A barrier gearmotor needs 3,000 worm-wheel rims a year, each driven at 40 rpm with up to 34 N m and running in grease. The worm is hardened steel, single-start, module 2.5, with 40 mm pitch and 45 mm tip diameter; it turns at 1,520 rpm, its axis passes 66 mm from the wheel's, and it leans 3.4° out of the wheel's plane, close to its lead angle. The ratio is 38:1. The rim mounts on an iron hub of 71.94 mm diameter, whose flat shoulder lies 5 mm in front of the worm's axis and has four M5 threads at 31 mm radius; a 32 mm nose of the hub passes on forwards. Behind the hub, from 5.5 mm behind the worm's axis, a 70 mm driver disc turns independently.

At the pitch line the thread slides at π × 0.040 × 1,520 / 60 = 3.2 m/s, so the rim is phosphor bronze against the hard worm. Only the rim is bronze; it is turned from hollow bar.

Since the worm leans by about its lead angle, the 38 teeth need no helix. A shift of −0.6 suits the 66 mm centres. The rim is 16 mm wide and 99 mm across, with a throat of 17.5 mm radius. A hob of the worm's size is fed in radially, so the flanks wrap the thread over the whole face instead of touching at a point. The tooth load is modest: 33.75 / 0.0475 = 710 N.

A 72 mm bore fits the hub and clears the driver disc by 1 mm all round. At the front a 3 mm lip, with a 48 mm hole for the hub's nose, takes the four screws through 5.5 mm holes. They carry the torque, and the bore only centres.

The part in FreeCAD (millimetres):

```python
"""Worm wheel. Z is its axis and points to the front; the worm's axis passes at z = -13.8, behind the origin."""

import math
import FreeCAD as App
import Part
from FreeCAD import Vector


def slope(angle):
    return math.tan(math.radians(angle))


def polar(radius, angle):
    return radius * math.cos(math.radians(angle)), radius * math.sin(math.radians(angle))


LEAD_IN = 0.5  # the chamfer at the mouth of a seat
WHEEL_X, WHEEL_Y = -34.5, -89
MOTOR_X, MOTOR_Y, MOTOR_Z, MOTOR_TILT = 31.5, -168, -18.5, 3.4
M5_HOLE = 5.5
PRESSURE_ANGLE = 20
WORM_MODULE, WORM_PITCH_D, WHEEL_TEETH, WHEEL_SHIFT, WORM_BACKLASH = 2.5, 40, 38, -0.6, 0.12
WORM_TIP_D = WORM_PITCH_D + 2 * WORM_MODULE
WORM_CENTRES = MOTOR_X - WHEEL_X
WHEEL_MIDDLE = round(MOTOR_Z + (WHEEL_Y - MOTOR_Y) * slope(MOTOR_TILT), 1)  # level with the worm's axis
WHEEL_FACE = 16
WHEEL_D = 99
WHEEL_SEAT_D = 72
WHEEL_LIP_D = 48
WHEEL_LIP = 3
WHEEL_FRONT, WHEEL_BACK = WHEEL_MIDDLE + WHEEL_FACE / 2, WHEEL_MIDDLE - WHEEL_FACE / 2
WHEEL_SCREWS = [polar(31, 90 * k) for k in range(4)]  # M5; they carry the torque, and the seat only centres the rim


def tip_diameter(module, teeth, shift):
    return module * (teeth + 2 + 2 * shift)


def involute(module, teeth, shift, backlash, tip, angle=PRESSURE_ANGLE):
    """The radius of the root, and points up a flank as (radius, degrees from the tooth's middle)."""
    alpha, pitch = math.radians(angle), module * teeth / 2
    base, root = pitch * math.cos(alpha), pitch + (shift - 1.25) * module
    foot, width = max(base, root + 0.38 * module), math.pi * module / 2 + 2 * shift * module * math.tan(alpha) - backlash

    def half(radius):
        lean = math.acos(base / radius)
        return math.degrees(width / 2 / pitch + math.tan(alpha) - alpha - math.tan(lean) + lean)

    return root, [(radius, half(radius)) for radius in (foot + (tip - foot) * (k / 4) ** 1.5 for k in range(5))]


def bored(steps, lead=LEAD_IN):
    """A stepped bore from steps (diameter, mouth, floor), with a lead-in at its first mouth."""
    d, mouth, floor = steps[0]
    points = [(0, mouth), (d / 2 + lead, mouth), (d / 2, mouth + math.copysign(lead, floor - mouth)), (d / 2, floor)]
    for d, mouth, floor in steps[1:]:
        points += [(d / 2, mouth), (d / 2, floor)]
    points += [(0, floor), points[0]]
    profile = Part.Face(Part.makePolygon([Vector(r, 0, z) for r, z in points]))
    return profile.revolve(Vector(0, 0, 0), Vector(0, 0, 1), 360)


HOB_R, THROAT_R = WORM_TIP_D / 2 + WORM_MODULE / 4, WORM_CENTRES - tip_diameter(WORM_MODULE, WHEEL_TEETH, WHEEL_SHIFT) / 2


def wheel_slice(offset):
    """The shift, backlash and pressure angle with which the wheel meets the worm so far from its middle plane."""
    pitch_line = WORM_CENTRES - WORM_MODULE * WHEEL_TEETH / 2
    reach = math.hypot(pitch_line, offset)
    shift, lean = WHEEL_SHIFT + (HOB_R - math.sqrt(HOB_R**2 - offset**2)) / WORM_MODULE, slope(PRESSURE_ANGLE) * pitch_line / reach
    return shift, WORM_BACKLASH + 2 * shift * WORM_MODULE * lean - (2 * reach - WORM_PITCH_D) * slope(PRESSURE_ANGLE), math.degrees(math.atan(lean))


def gap_wire(side, root, corner, z):
    """The outline of a gap between two teeth, with its root corners rounded."""
    radius = 0.38 * WORM_MODULE
    x, y = root + radius, corner - radius * slope((90 - PRESSURE_ANGLE) / 2)
    turns = [polar(radius, a) for a in (90 + PRESSURE_ANGLE, 135 + PRESSURE_ANGLE / 2, 180)]
    one = [Vector(u, v, z) for u, v in side]
    other = [Vector(u, -v, z) for u, v in side]
    a, b, c = [Vector(x + u, y + v, z) for u, v in turns]
    d, e, f = [Vector(p.x, -p.y, z) for p in (c, b, a)]
    flank, opposite = Part.BSplineCurve(), Part.BSplineCurve()
    flank.interpolate(one[::-1])
    opposite.interpolate(other)
    curves = [
        flank,
        Part.LineSegment(one[0], a),
        Part.Arc(a, b, c),
        Part.LineSegment(c, d),
        Part.Arc(d, e, f),
        Part.LineSegment(f, other[0]),
        opposite,
        Part.LineSegment(other[-1], one[-1]),
    ]
    return Part.Wire([curve.toShape() for curve in curves])


out, lip, middle = WHEEL_D / 2, WHEEL_FRONT - WHEEL_LIP, 180 / WHEEL_TEETH

# as a hob of the worm's size leaves it, so that the flanks wrap the thread across the whole face
sections = []
for offset in (k * (WHEEL_FACE + 1) / 6 for k in range(-3, 4)):
    shift, backlash, angle = wheel_slice(offset)
    root, flank = involute(WORM_MODULE, WHEEL_TEETH, shift, backlash, out + 0.2, angle)
    side = [polar(r, middle - half) for r, half in flank]
    corner = side[0][1] - (side[0][0] - root) * slope(PRESSURE_ANGLE)
    sections.append(gap_wire(side, root, corner, WHEEL_MIDDLE + offset))
gap = Part.makeLoft(sections, True, False, False, 8)

axis = Vector(0, 0, 1)
wheel = Part.makeCylinder(out, WHEEL_FACE, Vector(0, 0, WHEEL_BACK))
wheel = wheel.cut(Part.makeTorus(WORM_CENTRES, THROAT_R, Vector(0, 0, WHEEL_MIDDLE)))  # the throat
wheel.rotate(Vector(0, 0, 0), axis, middle)  # puts the seam in a gap, so that no tooth tip is split
wheel = wheel.cut(bored([(WHEEL_SEAT_D, WHEEL_BACK, lip), (WHEEL_LIP_D, lip, WHEEL_FRONT)]))
wheel = wheel.cut([Part.makeCylinder(M5_HOLE / 2, WHEEL_FACE + 2, Vector(x, y, WHEEL_BACK - 1)) for x, y in WHEEL_SCREWS])
wheel = wheel.cut([gap.rotated(Vector(0, 0, 0), axis, middle + 360 / WHEEL_TEETH * k) for k in range(WHEEL_TEETH)])

result = wheel
Part.show(result)
```
